A 700 V circuit board stands over the earthed metal floor of its box, with motor leads running between. The floor needs covering.

- Datum: x from the centreline, y from the motor's mounting face.
- Board underside 6.8 above the floor; soldered pins reach 1.8 below it. Leads of 1.6 run with their middle 2.3 above the floor, from y 117 back to about y 140, where they turn up.
- Board outline: x ±20.8 from y 35.2 to 58, then x ±29.2 to y 126; from x 13.2 to 29.2 it goes on to y 131, and a tab from x 13.2 to 20.8 reaches y 153.
- Board posts: from x ±22.3 out to the walls, y 58.5 to 65.5 and 92.5 to 99.5.
- Power module seat: 36.8 x 20, at (0, 94), must stay bare; the module's pins stand 13.5 in front of and behind its middle, within x ±16.
- Lead opening: 20 x 12, at (0, 117).
- Screw heads, 7.6 across, at x ±25, y 54 and 137.
- Side walls at x ±30. The floor reaches about 85 °C. Flame-retardant.
- Yearly number: 6,000.

What lies on the floor must resist a lead rubbing on it, so the sheet is hard: polycarbonate, 0.5 thick, in a flame-retardant grade that keeps its shape at 85 °C. It is self-adhesive and goes in before any other part.

The front portion is 43.7 wide and passes between the posts with 0.45 to spare each side. Behind the posts, from y 100.5 to 132, it widens to 56.8 and covers the floor where the leads start out. It begins and ends clear of the screw heads.

Two windows are cut with 0.45 of play, one for the module's seat and one for the lead opening. Beside the seat this leaves strips 3 wide, so the sheet stays in one piece. Beyond the front portion's sides, in front of y 58.5 and behind y 132, the floor under the board is bare, and air does the insulating: 6.8 - 1.8 = 5.0 below the soldered pins. The leads pass their last 8 over bare floor, with only their own insulation.

All edges lie in one plane, so a steel-rule die cuts it in one stroke.

The model, in CadQuery:

```python
"""Insulating sheet."""

import cadquery as cq

WINDOWS = [(0, 117, 20, 12), (-2, 150, 26, 14)]  # motor leads, socket leads: x, y, wide, long
WINDOW_R = 3
BOX_SCREW_X = 25
BOX_SCREWS = [(side * BOX_SCREW_X, y) for y in (54, 137) for side in (-1, 1)]  # the screws whose heads stand on the floor
BOSS_D = 9
ROOM_HALF = 30.4
SEAT = (36.8, 20)
POSTS, POST_D = [(x, y) for y in (62, 96) for x in (-25.8, 25.8)], 7
INSULATOR_T = 0.5
SHEET_PLAY = 0.45
WING_END = 131
MODULE_Y = 94


def mirrored(right):
    """A whole outline from its right half."""
    return right + [(-x, y) for x, y in reversed(right)]


def window_cutter(x, y, wide, long, radius):
    return (
        cq.Workplane("XY", origin=(x, y, 0))
        .rect(wide + 2 * SHEET_PLAY, long + 2 * SHEET_PLAY)
        .extrude(INSULATOR_T)
        .edges("|Z")
        .fillet(radius)
    )


SHEET_NECK, SHEET_WING = POSTS[1][0] - POST_D / 2 - SHEET_PLAY, POSTS[2][1] + POST_D / 2 + 1

result = (
    cq.Workplane("XY")
    .polyline(mirrored([
        (SHEET_NECK, BOX_SCREWS[0][1] + BOSS_D / 2),
        (SHEET_NECK, SHEET_WING),
        (ROOM_HALF - 2, SHEET_WING),
        (ROOM_HALF - 2, WING_END + 1),
    ]))
    .close()
    .extrude(INSULATOR_T)
    .edges("|Z")
    .fillet(2)
    .cut(window_cutter(0, MODULE_Y, *SEAT, 2))
    .cut(window_cutter(*WINDOWS[0], WINDOW_R + SHEET_PLAY))
)
```
